To change its battery, a truck uses its own moving mast carriage to pull the battery carrier forward. This lug on the carriage takes the pin that couples the two.

Requirements, in mm, x forward, y left, z up from the floor:

- Weld to the carriage's upright side face at y 450.
- Pin: 20 diameter, upright, at x 722, y 482, dropped in by hand.
- The carrier's own lug lies above, with its underside at z 304. The leg below has its top at z 250.
- While moving forward, pass a fixed block whose near face is at y 515.
- Normal pull is the drag of a 775 kg battery on greased rails. If the carrier meets its end stop, the cylinder can push with 28.5 kN along x.
- 300 a year.

Dragging the battery takes little force. The case that counts is the carrier on its stop with the cylinder still pushing 28.5 kN. The pin stands 32 mm off the weld, so the root sees 28,500 x 32 = 912,000 Nmm. A flat lug 54 mm long and 15 mm thick has 7,290 mm³ there, which gives 125 MPa. S355 takes that with a good margin, so a driver's mistake doesn't bend it.

The lug is laser-cut with its hole, and needs no machining. The hole is 21 mm, because the pin goes in by hand and two welded assemblies must line up. The end reaches y 508 and passes the fixed block with 7 mm to spare. Its outer corners are rounded at 22 mm.

It lies from z 286 to 301. That leaves 3 mm under the carrier's lug, so the pin is loaded close to shear, and 36 mm over the leg.

The part in CadQuery (millimetres):

```python
"""Tow lug. x and y are the truck's; z = 0 is the lug's underside, 286 over the floor."""

import cadquery as cq

LEG_Y = 455
TOW_AT = (722, 482)
LOCK_PIN_D = 20
STAGE_GAP = 5
LUG_T = 15

LOCK_HOLE_D = LOCK_PIN_D + 1

x, y, wall = *TOW_AT, LEG_Y - STAGE_GAP

result = (
    cq.Workplane("XY", origin=(x, wall, 0))
    .box(2 * 27, y + 26 - wall, LUG_T, centered=(True, False, False))
    .edges("|Z and >Y")
    .fillet(22)
    .faces(">Z")
    .workplane(origin=(x, y, 0))
    .hole(LOCK_HOLE_D)
)
```
